- Shaft of a 400 W servo motor with brake and encoder. Datum: mounting face; + is toward the load.
- Load end: 14 h6 to +30 mm; keyway 5 wide, 3 deep, 25 long, open at the tip; M5 thread, 10 deep.
- Seal lip on 14 mm, between −2.2 and +2.8.
- Front bearing: bore 15, from −4.7 to −15.7.
- Rotor cores: bore 16, from −20.5 to −59.5, with a 1.5 mm balance ring at each end; key 3 × 3 × 32.
- Brake hub: bore 13, from −70.3 to −76.8; key 3 × 3 × 6.
- Fixed brake parts: bore 14, from −77.3 to −101.5.
- Rear bearing: bore 10, from −103 to −111.
- Encoder hub: bore 8, 6.5 deep, against the rear bearing; M3 screw.
- Loads: 245 N radial at +15, 98 N axial, 3.8 N m; up to 5000 r/min.

Every part has to slide on from one end or the other, so the diameters fall both ways from a single collar. It is 19 mm across and 3.3 mm wide: the front bearing stops on one side, the rotor's balance ring on the other.

Bending peaks at the front bearing: 245 N × 25.2 mm on the 14.6 mm left in its grinding relief gives 20 MPa. Even trebled for the notch, C45 bar carries that easily without hardening. The seal lip is another matter: at 5000 r/min it rubs at 3.7 m/s, and would wear a groove in soft C45. So the 14 mm track from −2.2 to +2.8 is induction-hardened to at least 45 HRC before it is ground.

I turn the shaft, mill the keyways, harden the seal's track and grind all seats between centres, for which both ends have 60° countersinks. No wheel can grind a seat right into a sharp corner, so the two bearing seats, the core seat and the hub seat each have a relief at the shoulder, 0.5 mm wide and 0.2 mm deep. The 8 mm seat needs none, as the encoder hub stops 0.3 mm short of its shoulder.

The bearing journals are 8 µm over size, for a light press. The seats for cores and hub are 0.04 mm under size, for a bonding film; the keys carry the torque. Inside the fixed brake parts the shaft is 12.4 mm, which leaves 0.8 mm all round and, after its chamfer, a 0.9 mm shoulder for the rear bearing. All three keyways lie in one line, so they can be milled without turning the shaft round.

CAD program (CadQuery, mm):

```python
"""Shaft."""

import math
import cadquery as cq

LEAD_IN = 0.3
PITCH = {2: 0.4, 2.5: 0.45, 3: 0.5, 5: 0.8}
X_TIP = 30
FRONT_BEARING = (15, 35, 11, 21.4)  # 6202
REAR_BEARING = (10, 26, 8, 15.1)  # 6000
X_FRONT_BEARING, X_REAR_BEARING = -15.7, -111
LAMINATION_T, LAMINATIONS, END_LAMINATIONS = 0.5, 70, 4  # the narrower end sheets lie at each end
STACK_L = LAMINATION_T * (LAMINATIONS + 2 * END_LAMINATIONS)
X_STACK = -59.5
X_STACK_MIDDLE = X_STACK + STACK_L / 2
CORE_BORE_D = 16
BALANCE_T = 1.5
BOND_PLAY = 0.04  # the sintered cores and hub are keyed and bonded, as a press fit would crack them
SHAFT_D, SHAFT_PLAY, TIP_CHAMFER = 14, 0.005, 0.5
KEY_W = 5
KEYWAY_W, KEYWAY_L, KEYWAY_DEPTH = KEY_W - 0.03, 25, 3
END_THREAD, END_THREAD_DEPTH, END_SINK_D = 5, 10, 6
COLLAR_D, WAIST_D, HUB_SEAT_D, BRAKE_NECK_D, STUB_D = 19, 15, 13, 12.4, 8
BEARING_FIT, STUB_PLAY = 0.008, 0.01  # on the diameter: bearing journals over size, encoder hub's seat under size
X_JOURNAL, X_WAIST, X_STUB, X_TAIL = -3, -62, -110.7, -117
X_COLLAR = X_STACK + STACK_L + BALANCE_T
TAIL_THREAD_DEPTH, TAIL_SINK_D = 7, 4
HUB_KEY_W, HUB_KEY_L, CORE_KEY_L, HUB_KEYWAY_DEPTH = 3, 6, 32, 1.8
RELIEF_W, RELIEF_DEPTH = 0.5, 0.2  # where the grinding wheel runs out at a shoulder
X_YOKE = -101.5
YOKE_L = 21
BRAKE_GAP = 0.2
ARMATURE_T = 3
X_POLE = X_YOKE + YOKE_L
X_ARMATURE = X_POLE + BRAKE_GAP
X_DISC = X_ARMATURE + ARMATURE_T
HUB_L = 6.5
X_HUB = X_DISC + 0.5
X_RETAINER = X_REAR_BEARING + REAR_BEARING[2]


def slope(angle):
    return math.tan(math.radians(angle))


def turned(profile):
    """The solid of a closed (radius, z) profile about z."""
    return cq.Workplane("XZ").polyline(profile).close().revolve(360, (0, 0, 0), (0, 1, 0))


def bored(profile):
    """The room inside an open (radius, z) profile."""
    return turned([(0, profile[0][1]), *profile, (0, profile[-1][1])])


def drill_depth(thread, depth):
    """The full diameter of a tap drill goes 1.5 pitches past the thread."""
    return depth + 1.5 * PITCH[thread]


def tapped_hole(thread, depth, point=140):
    """A blind tapped hole from z = 0 downward, with the drill's run-out and point."""
    core, floor = (thread - PITCH[thread]) / 2, -drill_depth(thread, depth)
    return turned([(0, 0), (thread / 2, 0), (thread / 2, -depth), (core, -depth), (core, floor), (0, floor - core / slope(point / 2))])


def countersink(d):
    """A 60 degree centre from z = 0 downward."""
    return turned([(0, 0), (d / 2, 0), (0, -d / 2 / slope(30))])


SHAFT_STEPS = [  # diameter, front end, rear end
    (SHAFT_D - SHAFT_PLAY, X_TIP, X_JOURNAL),  # induction-hardened to at least 45 HRC from -2.2 to 2.8, under the seal's lip
    (FRONT_BEARING[0] + BEARING_FIT, X_JOURNAL, X_FRONT_BEARING),
    (COLLAR_D, X_FRONT_BEARING, X_COLLAR),
    (CORE_BORE_D - BOND_PLAY, X_COLLAR, X_WAIST),
    (WAIST_D, X_WAIST, X_HUB + HUB_L),
    (HUB_SEAT_D - BOND_PLAY, X_HUB + HUB_L, X_HUB),
    (BRAKE_NECK_D, X_HUB, X_RETAINER),
    (REAR_BEARING[0] + BEARING_FIT, X_RETAINER, X_STUB),
    (STUB_D - STUB_PLAY, X_STUB, X_TAIL),
]
COLLAR_STEP = 2
RELIEVED_STEPS = (1, 3, 5, 7)  # the seats of front bearing, cores, brake hub and rear bearing
HUB_KEYWAYS = [(CORE_BORE_D, X_STACK_MIDDLE, CORE_KEY_L), (HUB_SEAT_D, X_HUB + HUB_L / 2, HUB_KEY_L)]  # seat, middle, length


def shaft_profile():
    """The outline from tip to tail. Each step has a lead-in at the end that parts go on from; on a low step it is a 30 degree cone."""
    radii = [d / 2 for d, _, _ in SHAFT_STEPS]

    def lead_in(k, neighbour):
        rise = radii[k] - radii[neighbour] if 0 <= neighbour < len(radii) else 1
        return (rise, rise / slope(30)) if rise < 0.8 else (LEAD_IN, LEAD_IN)

    points = []
    for k, (r, (_, front, rear)) in enumerate(zip(radii, SHAFT_STEPS)):
        dr, dz = (TIP_CHAMFER, TIP_CHAMFER) if k == 0 else lead_in(k, k - 1)
        points += [(r - dr, front), (r, front - dz)] if k <= COLLAR_STEP else [(r, front)]
        dr, dz = lead_in(k, k + 1)
        points += [(r, rear + dz), (r - dr, rear)] if k >= COLLAR_STEP else [(r, rear)]
    return [p for k, p in enumerate(points) if k == 0 or math.dist(p, points[k - 1]) > 1e-6]


def grinding_relief(step):
    """The groove in a seat, next to its shoulder."""
    d, front, rear = SHAFT_STEPS[step]
    shoulder, end = (rear, rear + RELIEF_W) if step < COLLAR_STEP else (front, front - RELIEF_W)
    floor = d / 2 - RELIEF_DEPTH
    return turned([(floor, shoulder), (COLLAR_D, shoulder), (COLLAR_D, end), (floor, end)])


shaft = bored(shaft_profile())
for step in RELIEVED_STEPS:
    shaft = shaft.cut(grinding_relief(step))

for tool in (tapped_hole(END_THREAD, END_THREAD_DEPTH), countersink(END_SINK_D)):
    shaft = shaft.cut(tool.translate((0, 0, X_TIP)))
for tool in (tapped_hole(3, TAIL_THREAD_DEPTH), countersink(TAIL_SINK_D)):
    shaft = shaft.cut(tool.rotate((0, 0, 0), (1, 0, 0), 180).translate((0, 0, X_TAIL)))

shaft = shaft.cut(
    cq.Workplane("YZ", origin=(SHAFT_D / 2 - KEYWAY_DEPTH, 0, X_TIP))
    .slot2D(2 * KEYWAY_L, KEYWAY_W, 90)
    .extrude(KEY_W)
)
for seat_d, middle, length in HUB_KEYWAYS:
    shaft = shaft.cut(
        cq.Workplane("YZ", origin=(seat_d / 2 - HUB_KEYWAY_DEPTH, 0, middle))
        .slot2D(length, HUB_KEY_W, 90)
        .extrude(HUB_KEY_W)
    )

result = shaft
```
